A rover's battery lies flat on the floor of its body, and this part stops it from sliding forwards and back. A separate strap holds it down and sideways.

Requirements, from the battery's centre, x along the rover:
- Battery: 110 mm along x, 70 across, 32 high, 480 g, edges rounded to 3 mm. It may vary a little in length.
- Below: a flat floor with four 3.4 mm holes at x ±16, y ±48 mm. M3 screws come up through them.
- Above: the strap's feet lie flat round those holes, out to y ±54 mm, and are clamped by the same screws.
- Motors stand at both ends; stay within x ±63 mm.
- Worst load: the rover hits a wall at 0.94 m/s and stops in 5 mm, so the battery pushes with 43 N.
- Dry indoor use, six a year.

The battery needs a stop at each end and a flat seat, which is a shallow channel: one piece of 1.5 mm aluminium 5052, laser-cut, with two lips bent up.

Between the lips there are 111.5 mm, 0.75 mm of play at each end for a pack that comes out long. The inner bend radius is 1.5 mm, so the battery's 3 mm edges don't ride up on it. Outside, the tray is 114.5 mm long and stays 5.7 mm inside the limit at each end.

The lips are 14 mm high overall. If the 43 N act right at a lip's top, 11 mm above the bend, over the battery's 70 mm width, the stress is 43 × 11 / 26 = 18 MPa, so thicker sheet would gain nothing.

The tray is 108 mm wide, which carries the strap's feet fully. Four 3.4 mm holes let the floor's screws through, so it needs no fastening of its own.

CAD program (build123d, mm):

```python
"""Battery tray. Its two lips keep the battery from sliding along the box."""

from build123d import *

SIDES = (-1, 1)
M3_CLEAR = 3.4
BATTERY_L = 110
TRAY_SHEET, TRAY_BEND_R, TRAY_W, TRAY_LIP, TRAY_PLAY = 1.5, 1.5, 108, 14, 0.75
STRAP_SCREW = (16, 48)
TRAY_IN = BATTERY_L + 2 * TRAY_PLAY
STRAP_HOLES = [(i * STRAP_SCREW[0], j * STRAP_SCREW[1]) for i in SIDES for j in SIDES]

with BuildPart() as tray:
    with BuildSketch(Plane.XZ) as section:
        Rectangle(TRAY_IN + 2 * TRAY_SHEET, TRAY_LIP, align=(Align.CENTER, Align.MIN))
        fillet(section.vertices().group_by(Axis.Y)[0], TRAY_BEND_R + TRAY_SHEET)
        with Locations((0, TRAY_SHEET)):
            RectangleRounded(TRAY_IN, 2 * TRAY_LIP, TRAY_BEND_R, align=(Align.CENTER, Align.MIN), mode=Mode.SUBTRACT)
    extrude(amount=TRAY_W / 2, both=True)
    with Locations(*STRAP_HOLES):
        Hole(M3_CLEAR / 2)

result = tray.part
```
